An operator in wet gloves locks each folding arm of our drone with this part, without tools. Count on 400 a year.

Measure from the plane where the joint's two halves butt, along the arm, outboard positive. The inner half has an M42 x 1.5 male thread from -21 to -7, then a plain 40 mm head up to the plane. The outer half has a 40 mm head up to 13.5, where it steps down to a 36.2 mm barrel. Screw heads stand on that barrel from 50 outward.

Locked, the part must draw the two heads together and hold 79 N m of bending in the worst case. Unlocked, it stays on the outer half and must not slide back by itself. The joint is free to fold once nothing of the part lies inboard of 9.5. The two heads may be up to 0.17 out of line.

A union nut does it: its thread runs on the inner half, and an internal shoulder at 13.5 pulls the outer head inward. It is turned from 6061, with thread, bore and shoulder in one chucking so that they run true. It is anodised against galling.

The thread is 10 long and lets go after eight turns. The sleeve is then pushed on to 28.5 of travel, where its outer end, at 49.5, stops short of the screw heads. The thread is cut 0.15 oversize to allow for the anodising. Bore (40.4) and neck (36.6) have 0.4 of play for the step between the heads.

Outside it is 49, with 14 flutes 1.3 deep for wet gloves. The thinnest ring, 46.4 over 42.4 at the thread's undercut, would see 27 MPa if it took all 79 N m.

A groove in the neck holds an O-ring of 1.5 cord, squeezed 23% on the barrel. Its drag keeps an unlocked sleeve where it is left.

The part in CadQuery (millimetres):

```python
"""Lock sleeve."""

import cadquery as cq

LEAD_IN = 0.4
BOND = 0.2
TUBE_D = 30
SOCKET_WALL = 3
TUBE_SEAT = TUBE_D + BOND
SOCKET_D = TUBE_SEAT + 2 * SOCKET_WALL
HEAD_D, TONGUE_HEAD = 40, 13.5
LOCK_D = 42
SLEEVE_D, SLEEVE_FROM, SLEEVE_END, SLEEVE_NECK, NECK_FROM = 49, -19, 21, 43, 15.5
SLEEVE_PLAY = 0.4
SLEEVE_BORE, NECK_BORE, UNDERCUT_D, UNDERCUT = HEAD_D + SLEEVE_PLAY, SOCKET_D + SLEEVE_PLAY, LOCK_D + 0.4, (-9, -5)
FLUTES, FLUTE_D, FLUTE_DEPTH = 14, 8, 1.3
RING_AT = 17.5
GROOVE_D = 38.5
GROOVE_W = 2


def about_x(profile):
    """The section of a round piece from (diameter, x) corners."""
    return cq.Workplane("XY").polyline([(x, d / 2) for d, x in profile]).close()


FLUTE_CIRCLE = SLEEVE_D + FLUTE_D - 2 * FLUTE_DEPTH
RING_GROOVE = (RING_AT - GROOVE_W / 2, RING_AT + GROOVE_W / 2)
SLEEVE_SHOULDER = [(SLEEVE_BORE, UNDERCUT[1]), (SLEEVE_BORE, TONGUE_HEAD), (NECK_BORE + 1, TONGUE_HEAD), (NECK_BORE, TONGUE_HEAD + 0.5)]
SLEEVE_NOSE = [(SLEEVE_NECK - 2 * LEAD_IN, SLEEVE_END), (SLEEVE_NECK, SLEEVE_END - LEAD_IN), (SLEEVE_NECK, NECK_FROM), (SLEEVE_D - 2, NECK_FROM),
               (SLEEVE_D, NECK_FROM - 1)]

(u0, u1), (g0, g1) = UNDERCUT, RING_GROOVE
sleeve = about_x([*SLEEVE_NOSE, (SLEEVE_D, SLEEVE_FROM + 1), (SLEEVE_D - 2, SLEEVE_FROM), (LOCK_D, SLEEVE_FROM), (LOCK_D, u0),
                  (UNDERCUT_D, u0), (UNDERCUT_D, u1), *SLEEVE_SHOULDER, (NECK_BORE, g0), (GROOVE_D, g0), (GROOVE_D, g1), (NECK_BORE, g1),
                  (NECK_BORE, SLEEVE_END)]).revolve(360, (0, 0, 0), (1, 0, 0))
flutes = (
    cq.Workplane("YZ", origin=(SLEEVE_FROM, 0, 0))
    .polarArray(FLUTE_CIRCLE / 2, 0, 360, FLUTES)
    .circle(FLUTE_D / 2)
    .extrude(NECK_FROM - SLEEVE_FROM)
)

result = sleeve.cut(flutes)
```
